Between a motor hub and the cam of a strain wave gear, one piece has to pass on the turn while the two centres stand up to 0.2 mm apart. The datum is the cam's rear face.

- Cam, in front: a slot 6 mm wide and 2.1 deep across its full diameter of 36 mm.
- Hub flange, 2.0 mm behind the datum, opening to 2.25 with end float: two opposite notches, 6 mm wide, 2.1 deep, straight-sided from 10.8 mm out along the notch to the flange's 28 mm edge. They lie at right angles to the cam's slot.
- An 18 mm sleeve passes through the middle.
- All slot flanks are unhardened steel, each placed within 0.01 mm.
- Any piece must fit any cam and hub, with at most 60 arcmin of play between them.
- 3,500 rpm mean; 0.39 Nm rated, 1.55 Nm momentary; greased.
- 3,000 a year.

The piece slides on both neighbours in every turn, so it is phosphor bronze, which runs well on soft steel in grease. It is turned with a collar on each face, and each collar is milled down to two lugs. The pairs stand a quarter turn apart to match the slots.

The disc is 2 mm thick and 30 mm across. Its 18.4 mm bore leaves the 0.2 mm of float around the sleeve. Lugs reach from diameter 22.6 to 28 and stand 2 mm high, 0.1 short of the cam slot's floor.

They are 5.96 mm wide. With every flank within 0.01 mm, the play in a slot runs from 0 to 0.08 mm, so all parts fit. At worst the two pairs together give 40 arcmin. The momentary load is 63 N a lug, about 15 MPa. Chamfers of 0.3 mm lead the lugs in.

CAD program (build123d, mm):

```python
"""Oldham ring. z = 0 is the disc's front face."""

from build123d import *

EDGE = 0.3  # edge break and lead-in
HUB_D = 18
FLOAT = 0.2  # the cam centres itself by this much each way
OLDHAM_D = 30
OLDHAM_T = 2
SLOT_W = 6
LUG_PLAY = 0.04  # any ring slides in any cam and hub
LUG_H = 2
LUG_D = (22.6, 28)
FLOAT_BORE = HUB_D + 2 * FLOAT

with BuildPart() as ring:
    with BuildSketch():
        Circle(OLDHAM_D / 2)
        Circle(FLOAT_BORE / 2, mode=Mode.SUBTRACT)
    extrude(amount=-OLDHAM_T)
    chamfer(ring.edges().filter_by(GeomType.CIRCLE), EDGE)
    # Two lugs on each face, the pairs a quarter turn apart
    for z, height, turn in ((0, LUG_H, 90), (-OLDHAM_T, -LUG_H, 0)):
        with BuildSketch(Plane.XY.offset(z)):
            Circle(LUG_D[1] / 2)
            Circle(LUG_D[0] / 2, mode=Mode.SUBTRACT)
            Rectangle(OLDHAM_D, SLOT_W - LUG_PLAY, rotation=turn, mode=Mode.INTERSECT)
        extrude(amount=height)
    # Lead-in on the lugs' flanks
    flanks = ring.edges().filter_by(GeomType.LINE).group_by(Axis.Z)
    chamfer(flanks[0] + flanks[-1], EDGE)

result = ring.part
```
